A humanoid robot's chest hangs on a gimbal under its floor plate. Design the housing that connects the two. Heights are from the floor's underside.

- Floor: 5 mm thick with a 66.3 mm hole. Round it, on a 77 mm circle, are four M5 threads at 45° and two 3 mm dowels, front and rear.
- Gimbal: its fore-and-aft axis lies at −13 mm. It measures 47.4 mm over two flanged bushes of 12 mm bore, each 7 mm long with its flange, is 42 mm wide, and rolls ±15°.
- The gimbal must go in from below, and come out again for repair.
- Spine inside it: a 22 mm shank up to −4 mm, and a 42 mm ball centred at −31 mm and cut flat 2 mm above its centre. Both tilt ±15° each way about the gimbal's centre.
- Loads: 2.4 kN vertical, 107 N m of twist.
- 20 a year.

The gimbal needs two stiff walls, and the floor needs a flange. Both come from one piece of 7075 bar, turned and bored, with the flats milled afterwards. The 66 mm body drops through the floor, and an 88 × 5 mm flange lies on top with four screws and two dowel holes.

Two inner flats, 47.5 mm apart, leave the bushes 0.05 mm each side. Behind them the walls are 9.25 mm thick and hold a 12 mm dowel each. The twist loads each dowel at its bush, with 107 N m / 40.4 mm = 2.6 kN; with half the vertical load that makes 2.9 kN. This acts 8.2 mm inward of the wall's middle, so the pressure on the wall is 26 MPa on average and 165 MPa at the flat, about a third of 7075's yield strength. An M4 set screw from above keeps each dowel, so that it can be drawn again.

Below the flats the bore is 56 mm, and it reaches up to −21 mm. At 15° the ball moves 4.7 mm sideways and clears it by 2.3 mm. Both tilts at their limits set the bore's size: the ball then moves 6.5 mm, which leaves 0.5 mm in the bore and 0.4 mm at the flats. In a bore of 55 mm up to −22 mm it doesn't pass: only 0.02 mm is left there, and the ball's upper rim runs 0.4 mm into the lower edges of the flats.

CAD program (build123d, mm):

```python
"""Spine socket."""

import functools
import math
from build123d import *

CHEST_RISE = 439  # underside of the chest above the hip axis
WAIST_PIVOT = -13
RUN = 0.05
PRESS = 0.03
LEAD_IN = 0.5
PIN_PLAY = 0.02
CLEARANCE = {2: 2.4, 2.5: 2.9, 3: 3.4, 4: 4.5, 5: 5.5, 6: 6.6, 8: 9}
SPINE_CUP_D = 66
SPINE_BALLS = (190, 408)
GIMBAL = (22.7, 21, 9.5)
SOCKET_BORE = 56  # the spine's ball passes with both tilts at their limits
SOCKET_FLANGE = (88, 77, 5)
GIMBAL_BUSH, SOCKET_FLATS, SOCKET_SET = (12, 14, 7, 20), -21, 28.4  # with its flange; the flats that these bear on begin here; x of the set screws
PLATE_T = 5
ADD = Mode.ADD
CUT = Mode.SUBTRACT
SKETCH_PLANE = {"x": Plane.YZ, "y": Plane.XZ, "z": Plane.XY}
AXIS = {"x": Vector(1, 0, 0), "y": Vector(0, 1, 0), "z": Vector(0, 0, 1)}
piece = functools.cache


def polar(r, angle, centre=(0, 0)):
    return centre[0] + r * math.cos(math.radians(angle)), centre[1] + r * math.sin(math.radians(angle))


def bolt_circle(d, count, start=0, centre=(0, 0)):
    return [polar(d / 2, start + 360 * k / count, centre) for k in range(count)]


def grid(us, vs):
    return [(u, v) for u in us for v in vs]


def both(size):
    return -size, size


def point(axis, place, level):
    """The point at `place` in the sketch plane across `axis`, at that coordinate along it."""
    return SKETCH_PLANE[axis].from_local_coords(place) + AXIS[axis] * level


def closed(runs):
    """A face from runs of one point (a corner) or three (an arc), joined by straight lines."""
    edges = []
    for run, following in zip(runs, runs[1:] + runs[:1]):
        if len(run) == 3:
            edges.append(Edge.make_three_point_arc(*run))
        if (following[0] - run[-1]).length > 1e-6:
            edges.append(Edge.make_line(run[-1], following[0]))
    return Face(Wire(edges))


def outline(*corners):
    """A polygon. A third number rounds that corner, or chamfers it if negative."""
    points, runs = [Vector(c[0], c[1]) for c in corners], []
    for k, corner in enumerate(corners):
        here, r = points[k], corner[2] if len(corner) > 2 else 0
        back, on = (points[k - 1] - here).normalized(), (points[(k + 1) % len(points)] - here).normalized()
        half = math.radians(back.get_angle(on)) / 2
        if r > 0:
            reach = r / math.tan(half)
            runs.append([here + back * reach, here + (back + on).normalized() * (r / math.sin(half) - r), here + on * reach])
        else:
            runs += [[here - back * r], [here - on * r]] if r else [[here]]
    return closed(runs)


def rect(us, vs, r=0):
    return outline((us[0], vs[0], r), (us[1], vs[0], r), (us[1], vs[1], r), (us[0], vs[1], r))


def disc(d, centre=(0, 0)):
    return Face(Wire.make_circle(d / 2, Plane(origin=centre)))


def pad(axis, span, sketch, mode=ADD):
    """Extrudes a sketch between two coordinates along x, y or z."""
    face = Pos(AXIS[axis] * span[0]) * SKETCH_PLANE[axis].location * sketch
    extrude(face, amount=abs(span[1] - span[0]), dir=AXIS[axis] * math.copysign(1, span[1] - span[0]), mode=mode)


def turn(*profile, axis="z", at=((0, 0),), mode=ADD):
    """Revolves a profile of (radius, coordinate along the axis) about each of the places."""
    section = profile[0] if isinstance(profile[0], Face) else outline(*profile)
    for place in at:
        origin, radial = point(axis, place, 0), SKETCH_PLANE[axis].x_dir
        revolve(Plane(origin, x_dir=radial, z_dir=radial.cross(AXIS[axis])).location * section, Axis(origin, AXIS[axis]), mode=mode)


def ring(bore, d, span, axis="z", at=((0, 0),), mode=ADD):
    turn((bore / 2, span[0]), (d / 2, span[0]), (d / 2, span[1]), (bore / 2, span[1]), axis=axis, at=at, mode=mode)


def holes(axis, places, d, span):
    ring(0, d, span, axis, places, CUT)


@piece
def make_spine_socket():
    """The gimbal's flanged bushes lie between two flats in it."""
    low, (flange, circle, thick), flat = SPINE_BALLS[1] - CHEST_RISE, SOCKET_FLANGE, GIMBAL[0] + 1 + RUN
    room = (disc(SOCKET_BORE - 0.4) & rect(both(flat), both(SOCKET_BORE))).face()
    with BuildPart() as socket:
        turn((SOCKET_BORE / 2, low, -LEAD_IN), (SPINE_CUP_D / 2, low, -2), (SPINE_CUP_D / 2, PLATE_T), (flange / 2, PLATE_T), (flange / 2, PLATE_T + thick, -0.5), (0, PLATE_T + thick),
             (0, SOCKET_FLATS), (SOCKET_BORE / 2, SOCKET_FLATS))
        pad("z", (SOCKET_FLATS, PLATE_T), room.fillet_2d(6.5, room.vertices()), CUT)
        holes("x", [(0, WAIST_PIVOT)], GIMBAL_BUSH[0] - PRESS, both(SPINE_CUP_D / 2))
        holes("z", grid(both(SOCKET_SET), [0]), 4, (WAIST_PIVOT + 2, PLATE_T + thick))
        holes("z", bolt_circle(circle, 4, 45), CLEARANCE[5], (PLATE_T, PLATE_T + thick))
        holes("z", bolt_circle(circle, 2), 3 + PIN_PLAY, (PLATE_T, PLATE_T + thick))
    return socket.part


result = make_spine_socket()
```
